- Base of a robot's camera lift. It joins gearbox, lead screw bearing and guide column on one axis.
- Datum: lift axis, at the gearbox's top face.
- Gearbox below: 24 mm pilot, 2 mm high; four M5 threads on 66 × 50 mm.
- Four M6 standoffs on 60 × 86 mm carry everything.
- Bearing 6001 (12 × 28 × 8 mm) takes the screw's thrust: 1,000 N, 1,500 at peak, downward.
- A ring on the screw, 20 mm across, rests 3 to 8 mm above the datum and must be free to rise 20 mm until it meets the bearing.
- An M8 × 1 switch must look at the resting ring from the side, 0.8 mm away.
- Column: square tube, 45 mm with a 3 mm wall, held by one M4 screw in each of two opposite faces, 9 mm above its end.
- The descending carriage lands here at 13 mm/s.
- Under the covers of a robot that patrols outdoors, 20 a year.

Screw, bearing and gearbox must share one axis, so I mill the foot from one piece of 6061 and bore both seats in line. It is anodised with the seats masked.

The ring sets the height: 8 mm at rest plus 20 mm of travel puts the bearing's underside at 28 mm. With its seat 9 mm deep, the foot is 37 mm high. Thrust lands on the ledge between the 28 mm seat and the 24 mm bore: 1,500 N on 163 mm² is 9 MPa.

The base is 84 × 104 × 12 mm, enough for both screw patterns outside the column. Halfway up its thickness runs the switch's M8 × 1 thread, drawn as a plain 8 mm hole; a nut outside locks the switch at its gap. Bending beside the middle block, 750 N × 24 mm, gives about 9 MPa.

Above it a 38.6 mm square spigot, 25 mm high, fits into the column with 0.2 mm a side and stops the carriage. Its two M4 threads sit 15 mm off centre: in the middle, only 7 mm of metal would lie in front of the bore.

The part in build123d (millimetres):

```python
"""Mast foot."""

import math
from functools import cache
from build123d import *

SIDES = (1, -1)  # signs of two opposite sides
CLEAR = {2: 2.4, 3: 3.4, 4: 4.5, 5: 5.5, 6: 6.6, 8: 9, 10: 11, 12: 13.5}  # clearance holes
PITCH = {2: 0.4, 3: 0.5, 4: 0.7, 5: 0.8, 6: 1, 8: 1.25, 10: 1.5, 12: 1.75, 16: 2}
SEAT_UNDER = 0.02


def grid(across, along, x=0, y=0):
    return [(x + i * across / 2, y + j * along / 2) for i in SIDES for j in SIDES]


STROKE = 600
FOOT = (84, 104, 12)
FOOT_R = 6
FOOT_SPIGOT = 25
FOOT_BORE = 24
FOOT_SPACERS, WORM_SCREWS = grid(60, 86), grid(66, 50)
FOOT_BEARING = (12, 28, 8, 17.1)  # 6001
SLIDER = 38.6
SLIDER_R = 3
SLIDER_L = 65
SLIDER_THREAD = 10
COLUMN_L = FOOT_SPIGOT + STROKE + 2 * SLIDER_L
COLUMN_SCREW_X, COLUMN_SCREW_Z = 15, (9, COLUMN_L - SLIDER_L / 2)
TRAP_SWITCH = (8, 45)


def boss(d, z0, z1, at=((0, 0),), on=Plane.XY, mode=Mode.ADD):
    with Locations(*[on.location * Pos(x, y, (z0 + z1) / 2) for x, y in at]):
        Cylinder(d / 2, abs(z1 - z0), mode=mode)


def bore(d, z0, z1, at=((0, 0),), on=Plane.XY):
    boss(d, z0, z1, at, on, Mode.SUBTRACT)


def tapped(d, mouth, end, at=((0, 0),), on=Plane.XY):
    """A blind thread from mouth to end, drilled two pitches deeper."""
    bore(d, mouth, end, at, on)
    bore(d - PITCH[d], end, end + math.copysign(2 * PITCH[d], end - mouth), at, on)


def panel(width, height, radius, at=((0, 0),), on=Plane.XY):
    with BuildSketch(on) as sketch:
        with Locations(*at):
            RectangleRounded(width, height, radius)
    return sketch.sketch


@cache
def make_mast_foot():
    top = FOOT[2] + FOOT_SPIGOT
    with BuildPart() as foot:
        extrude(panel(*FOOT[:2], FOOT_R), FOOT[2])
        extrude(panel(SLIDER, SLIDER, SLIDER_R), top)
        bore(FOOT_BEARING[1] - SEAT_UNDER, top - FOOT_BEARING[2] - 1, top)
        bore(FOOT_BORE, 0, top)
        bore(TRAP_SWITCH[0], -FOOT[0] / 2, 0, [(0, FOOT[2] / 2)], Plane.YZ)
        bore(CLEAR[6], 0, FOOT[2], FOOT_SPACERS)
        bore(CLEAR[5], 0, FOOT[2], WORM_SCREWS)
        for s in SIDES:
            tapped(4, s * SLIDER / 2, s * (SLIDER / 2 - SLIDER_THREAD), [(s * COLUMN_SCREW_X, FOOT[2] + COLUMN_SCREW_Z[0])], Plane.XZ)
    return foot.part


result = make_mast_foot()
```
